- Purpose: hinge pin of a robot's elbow, which also carries a rocker on its overhung right end.
- Datum: middle of the forearm's hub, z to the right.
- Fork of the lower arm: left ear bored 70 mm from z = −68 to −108; right ear bored 80 mm from 71 to 108. The shaft enters from the right.
- Forearm bearings, bore 70, with sleeve and collars: fill −68 to 68 and must be clamped against the left ear.
- Left nut: M65 × 2, 12 mm high, bears at −108.
- Rocker bearings, bore 50, with collars: fill 133 to 241. Nut M45 × 1.5, 10 mm high, beyond.
- Each end stands 3 mm past its nut and takes a cap with a central M8 screw.
- Loads: 70 kN at the forearm; on the rocker, 12 kN at z = 170 and 9.5 kN at z = 270.
- 300 a year.

One stepped shaft serves both joints, its diameters falling to each end from an 80 mm middle. The step at z = 68 presses on the forearm's bearing stack, and the left nut pulls the stack against the left ear. The 80 mm part slides in the right ear, so tightening does not bend the fork. The step at 133 does the same job for the rocker's bearings.

The 50 mm section at that second step is the weak place. If both rod loads line up, 12 × 37 + 9.5 × 137 = 1.75 kN m, or 142 MPa. The forearm's 70 kN causes about 45 MPa in the 70 mm part. Heat-treated 42CrMo4 covers this with room for the notch at the step. Both steps have rounded corners, since cracks start in sharp ones: the one at z = 68 has a 0.4 mm radius, which its collar's 0.5 mm chamfer clears, and the one at 133 has 1.5 mm. The collar that meets the second would sit on the radius if its bore had a 0.5 mm chamfer too. So its designer is asked for 2 mm, at both ends, so that it fits either way round. At 133 fatigue decides, since the load comes and goes with every lift. The weight in the robot's hand pulls the rods one way, so the stress swings between 0 and 142 MPa at worst, or 71 either side of its mean. With 1.5 mm the notch makes that count 2.3 times, as 163 MPa, where a turned shaft of this size endures about 250; with 0.4 mm it would count 3.4 times, as 240, which leaves no margin. The peak at the notch, 142 × 2.5 = 355 MPa, stays under the yield point of 650.

It is turned from bar, 377 mm long. Journals are 0.02 mm under size so that bearing rings slide on. Two 6 mm holes in the right end take a pin spanner while the nuts are tightened.

The part in CadQuery (millimetres):

```python
"""Elbow shaft."""

import math
import cadquery as cq

ROCKER_HUB_Z = 187
LEAD_IN = 0.8
SLIP = 0.02  # off a shaft that slides into bearings
PITCH = {8: 1.25}
EAR_OUT = 108
ELBOW_BORE, ELBOW_COLLAR, ELBOW_HALF = 70, 80, 66  # 32914
WRIST_BORE, WRIST_HALF = 50, 52  # 32010, also in the rocker
KM13, KM9 = (65, 2, 12), (45, 1.5, 10)  # DIN 981: thread, pitch, high


def spun(profile):
    """A body of revolution about z through (r, z)."""
    return cq.Workplane("XZ").polyline(profile).close().revolve(360, (0, 0, 0), (0, 1, 0))


def drill_tip(r):
    return r * math.tan(math.radians(31))


def tapped(d, depth):
    """The tool for a tapped hole, down from the origin."""
    r, core, deep = d / 2, (d - PITCH[d]) / 2, depth + 2 * PITCH[d]
    return spun([(0, 0), (r, 0), (r, -depth), (core, -depth), (core, -deep), (0, -deep - drill_tip(core))])


def stack(half):
    """Half the width of a pivot over its collars."""
    return half + 2


def nut_end(nut, seat, d):
    """A shaft's lower end: thread and relief for a nut that bears at z = seat, and a cone that leads the rings onto the journal."""
    thread, pitch, high = nut
    end, root, step = seat - high - 3, thread - 1.5 * pitch, seat + 1 + 2.5 * pitch
    r, cone = thread / 2, round(d - thread) / 2
    return [(0, end), (r - pitch, end), (r, end + pitch), (r, seat + 1), (root / 2, seat + 1),
            (root / 2, step), (d / 2 - cone, step), (d / 2, step + cone)]


ROCKER_NUT_Z = ROCKER_HUB_Z + stack(WRIST_HALF)
COLLAR_R = (ELBOW_COLLAR - SLIP) / 2
COLLAR_LOW, COLLAR_HIGH = stack(ELBOW_HALF), ROCKER_HUB_Z - stack(WRIST_HALF)
ELBOW_SHAFT = [
    *nut_end(KM13, -EAR_OUT, ELBOW_BORE - SLIP),
    ((ELBOW_BORE - SLIP) / 2, COLLAR_LOW),
    (COLLAR_R - LEAD_IN, COLLAR_LOW),
    (COLLAR_R, COLLAR_LOW + LEAD_IN),
    (COLLAR_R, COLLAR_HIGH - LEAD_IN),
    (COLLAR_R - LEAD_IN, COLLAR_HIGH),
    ((WRIST_BORE - SLIP) / 2, COLLAR_HIGH),
    *[(r, -z) for r, z in reversed(nut_end(KM9, -ROCKER_NUT_Z, WRIST_BORE - SLIP))],
]
BOTTOM, TOP = ELBOW_SHAFT[0][1], ELBOW_SHAFT[-1][1]

# z and radius of the steps' inner corners; the rocker's collar needs a 2 mm chamfer in its bore to clear the second
STEP_RADII = [(COLLAR_LOW, 0.4), (COLLAR_HIGH, 1.5)]

# cap screws
cap_screw = tapped(8, 16)
shaft = (
    spun(ELBOW_SHAFT)
    .cut(cap_screw.rotate((0, 0, 0), (1, 0, 0), 180).translate((0, 0, BOTTOM)))
    .cut(cap_screw.translate((0, 0, TOP)))
)

# A pin spanner holds the shaft's end while the nut is tightened.
spanner_hole = spun([(0, 0), (3, 0), (3, -4), (0, -4 - drill_tip(3))])
for x in (-13, 13):
    shaft = shaft.cut(spanner_hole.translate((x, 0, TOP)))

for z, radius in STEP_RADII:
    circles = shaft.edges("%CIRCLE").filter(lambda e: abs(e.Center().z - z) < 0.1)
    shaft = circles.sort(lambda e: e.radius())[0].fillet(radius)

result = shaft
```
